- Closes the rear of a stepper motor, carries the rear bearing and holds a brake. z is from the motor's mounting face, on the shaft axis; y points to the cables.
- Stator: 42 mm square, ends at z 32; bore 26, in which the rotor turns with a gap of 0.06; four M3 pass on a 31 square. Its winding fills the ring between octagons 28.5 and 37 across flats, up to z 38.2. Terminals on it reach z 40.2, inside 35.1 across flats, and the lead's cores pass over the winding up to z 42.7.
- Bearing 19 × 6 at z 41, then 1.5 mm for a wave washer of 25 N. Radial load 42 N.
- Brake: 35 across, stands at z 51.5, three M2.5 on a 29.2 circle from 0°. A housing with a 37.5 bore fits round it.
- Cable outlet on y 21: screws at x ±9.5, z 38.5; lead, already soldered to the winding, 8.7 across at z 41.5. Earth tag: M2.5 at x 8.6, z 45.9.
- 5,000 a year.

A cup with a bearing boss, ribs and an earth contact suits die-cast A380. Its seats are milled afterwards.

The rotor runs close inside the stator, so a 25.99 mm spigot enters the stator's own bore, and the bearing seat is cut in the same set-up. The cup leaves an octagon for the winding: 38 mm across flats at the rim, where the walls are 2 mm, and 37.3 mm at z 38.2, as the draft narrows it. Its floor is 4.5 mm thick. The brake's threads go 6.8 mm deep, so ribs 5 mm wide stand under them; a wider one backs the earth tag's screw.

On the brake side one ring, 1.5 mm high, centres the brake inside and the housing outside.

The lead is soldered before the bracket goes on, so a round hole wouldn't do: the slot is open toward the stator and slides over it. The top is milled and left bare, so that the tag earths the bracket and the outlet.

The part in CadQuery (millimetres):

```python
"""Rear bracket."""

from math import cos, radians, sin, tan
import cadquery as cq

STOCK = 0.5  # left on castings for the cutter
SHELL_DRAFT = 0.6
CORE_DRAFT = 3
DEEP_DRAFT = 2
CAST_FILLET = 1
LEAD_IN = 0.3  # chamfer at the mouths of seats and the ends of spigots
PLAY = 0.04
PITCH = {2: 0.4, 2.5: 0.45, 3: 0.5, 4: 0.7}
CLEAR = {2: 2.3, 2.5: 2.8, 3: 3.4, 6: 6.6}
DRILL_POINT = 140
MOTOR = 42
MOTOR_CHAMFER = 4
TIE_SQUARE = 31
STATOR_REAR = 32
BRACKET_REAR = 51.5
STATOR_BORE = 26
POLES = 8
WINDING_ROOM = 19
REAR_FLOOR = 47
SPIGOT_HEIGHT = 1
RIB_WIDTH, RIB_TOP, TAG_RIB, TAG_RIB_ANGLE = 5, 43, 7, 60  # under the brake's screws, and under the earth tag's
BEARING_D = 19
BEARING_WIDTH = 6
BEARING_FIT = 0.01
SPIGOT_FIT = 0.01
REAR_BEARING = 41
WAVE_ROOM = 1.5
LIP_BORE = 13
WAVE_SEAT = REAR_BEARING + BEARING_WIDTH + WAVE_ROOM
BRAKE_D = 35
BRAKE_CIRCLE_R, BRAKE_SCREWS, BRAKE_THREAD = 14.6, 3, 6.8
REGISTER_D, REGISTER_HEIGHT = 37.5, 1.5
MOTOR_OUTLET_Z = 41.5
OUTLET_SCREW_X = 9.5
MOTOR_OUTLET_SCREW_Y = -3
CABLE_SLOT_DEPTH = 4
OUTLET_THREAD = 5
TAG_X = 8.6
TAG_Z = 45.9
TAG_THREAD = 4.7
MOTOR_CABLE = 7.5
BUSH_LINING = 0.6
MOTOR_HOLE = MOTOR_CABLE + 2 * BUSH_LINING


def polar(r, angle, about=(0, 0)):
    return about[0] + r * cos(radians(angle)), about[1] + r * sin(radians(angle))


def circle_of(r, count, start=0):
    return [polar(r, start + 360 * k / count) for k in range(count)]


def square_of(side):
    return [(x * side / 2, y * side / 2) for x, y in ((1, 1), (-1, -1), (-1, 1), (1, -1))]


def lean(height, angle):
    return height * tan(radians(angle))


def drill_depth(d, thread):
    return thread + 1.5 * PITCH[d] + 0.05


TIES = square_of(TIE_SQUARE)
BRAKE_HOLES = circle_of(BRAKE_CIRCLE_R, BRAKE_SCREWS)
OUTLET_SCREWS = (-OUTLET_SCREW_X, OUTLET_SCREW_X)


def level(z):
    return cq.Workplane("XY", origin=(0, 0, z))


def from_below(z, tool):
    """A tool turned over, onto a face that looks toward -z."""
    return tool.rotate((0, 0, 0), (1, 0, 0), 180).translate((0, 0, z))


def turned(points):
    """A half section (r, z) turned about the z axis."""
    return cq.Workplane("XZ").polyline(points).close().revolve(360, (0, 0, 0), (0, 1, 0))


def tapped(d, thread):
    """A blind metric thread at its major diameter, with the rest of its tap hole."""
    core, depth = (d - PITCH[d]) / 2, drill_depth(d, thread)
    return turned([(0, 0), (d / 2, 0), (d / 2, -thread), (core, -thread), (core, -depth), (0, -depth - lean(core, 90 - DRILL_POINT / 2))])


def seat(d, depth):
    """A flat-bottomed bore with a lead-in at its mouth."""
    return turned([(0, 0), (d / 2 + LEAD_IN, 0), (d / 2, -LEAD_IN), (d / 2, -depth), (0, -depth)])


def cored(z, d, depth, draft=CORE_DRAFT):
    """A hole as a core pin leaves it: d at the mouth, narrower further in."""
    return level(z).circle(d / 2).extrude(depth, taper=draft)


def faced_round(d, height):
    """The cut that faces a casting all round a spigot, and the spigot's end with its lead-in."""
    r, over = d / 2, height + 2 * STOCK
    return turned([(r, 0), (MOTOR, 0), (MOTOR, over), (0, over), (0, height), (r - LEAD_IN, height), (r, height - LEAD_IN)])


def motor_outline(z, top=0):
    """The motor's chamfered square; top is stock on the side of the outlets."""
    a, b = MOTOR / 2, MOTOR / 2 - MOTOR_CHAMFER
    return level(z).polyline([(a, -b), (a, b), (b - top, a + top), (top - b, a + top), (-a, b), (-a, -b), (-b, -a), (b, -a)]).close()


def octagon(z, flat, corner):
    points = circle_of(flat / cos(radians(180 / POLES)), POLES, 180 / POLES)
    return level(z).placeSketch(cq.Sketch().polygon(points + points[:1]).vertices().fillet(corner))


def bracket_cup(face, floor, back, top=0):
    """A bracket as cast, from its face on the stator to its back: a cup for the coils' ends round the bearing boss."""
    rim, tip, boss = face - STOCK, face - SPIGOT_HEIGHT - STOCK, STATOR_BORE / 2 + LEAD_IN
    return (
        motor_outline(rim, top)
        .extrude(back + STOCK - rim, taper=SHELL_DRAFT)
        .cut(octagon(rim, WINDING_ROOM, 2 * CAST_FILLET).extrude(floor - rim, taper=CORE_DRAFT))
        .union(turned([(0, tip), (boss, tip), (boss + lean(floor - tip, CORE_DRAFT), floor), (0, floor)]))
        .edges()
        .filter(lambda e: abs(e.Center().z - floor) < 1e-3)
        .fillet(CAST_FILLET)
    )


def rib(length, width, angle):
    top = REAR_FLOOR + CAST_FILLET
    return (
        cq.Workplane(cq.Plane((0, 0, top), (1, 0, 0), (0, 0, -1)))
        .center((STATOR_BORE / 2 + WINDING_ROOM) / 2, 0)
        .rect(length, width)
        .extrude(top - RIB_TOP, taper=2 * CORE_DRAFT)
        .rotate((0, 0, 0), (0, 0, 1), angle)
    )


def rear_bracket_casting():
    tip, back = STATOR_REAR - SPIGOT_HEIGHT - STOCK, BRACKET_REAR + STOCK
    part = bracket_cup(STATOR_REAR, REAR_FLOOR, BRACKET_REAR, STOCK)
    for k in range(BRAKE_SCREWS):
        part = part.union(rib(WINDING_ROOM - STATOR_BORE / 2 + 1.6, RIB_WIDTH, 360 * k / BRAKE_SCREWS))
    part = part.union(rib(WINDING_ROOM - STATOR_BORE / 2 + 2.6, TAG_RIB, TAG_RIB_ANGLE))
    # ring that locates the brake's yoke inside and its housing outside
    part = part.union(turned([(BRAKE_D / 2 - STOCK, back), (REGISTER_D / 2 + STOCK, back), (REGISTER_D / 2 + LEAD_IN, back + REGISTER_HEIGHT), (BRAKE_D / 2 - LEAD_IN, back + REGISTER_HEIGHT)]))
    bearing_core = cored(tip, BEARING_D - STOCK, WAVE_SEAT - STOCK - tip, DEEP_DRAFT).edges(">Z").fillet(CAST_FILLET)
    lip_core = cored(WAVE_SEAT - STOCK, LIP_BORE, back + STOCK - WAVE_SEAT, 2 * CORE_DRAFT)
    return part.cut(bearing_core).cut(lip_core)


part = (
    rear_bracket_casting()
    .cut(from_below(STATOR_REAR, faced_round(STATOR_BORE - SPIGOT_FIT, SPIGOT_HEIGHT)))
    .cut(faced_round(REGISTER_D - PLAY, REGISTER_HEIGHT).translate((0, 0, BRACKET_REAR)))
    .cut(seat(BRAKE_D, REGISTER_HEIGHT).translate((0, 0, BRACKET_REAR + REGISTER_HEIGHT)))
    .cut(from_below(STATOR_REAR - SPIGOT_HEIGHT, seat(BEARING_D + BEARING_FIT, WAVE_SEAT - STATOR_REAR + SPIGOT_HEIGHT)))
    .copyWorkplane(level(BRACKET_REAR))
    .pushPoints(TIES)
    .hole(CLEAR[3])
)
for x, y in BRAKE_HOLES:
    part = part.cut(tapped(2.5, BRAKE_THREAD).translate((x, y, BRACKET_REAR)))

# bare seat and screws of the motor outlet and the earth tag; the cable's slot is open toward the stator, and goes over the wired lead
outlet_facing = cq.Workplane("XZ", origin=(0, MOTOR / 2, 0)).rect(2 * MOTOR, 4 * MOTOR).extrude(-MOTOR)
cable_slot = (
    cq.Workplane("ZX", origin=(0, MOTOR / 2, 0))
    .center(STATOR_REAR, 0)
    .slot2D(2 * (MOTOR_OUTLET_Z - STATOR_REAR) + MOTOR_HOLE, MOTOR_HOLE)
    .extrude(-CABLE_SLOT_DEPTH)
)
tag_hole = tapped(2.5, TAG_THREAD).rotate((0, 0, 0), (1, 0, 0), -90).translate((TAG_X, MOTOR / 2, TAG_Z))
outlet_holes = (
    cq.Workplane("XZ", origin=(0, MOTOR / 2, MOTOR_OUTLET_Z + MOTOR_OUTLET_SCREW_Y))
    .pushPoints([(x, 0) for x in OUTLET_SCREWS])
    .circle(2.5 / 2)
    .extrude(OUTLET_THREAD + 1)
)

result = part.cut(outlet_facing).cut(cable_slot).cut(tag_hole).cut(outlet_holes)
```
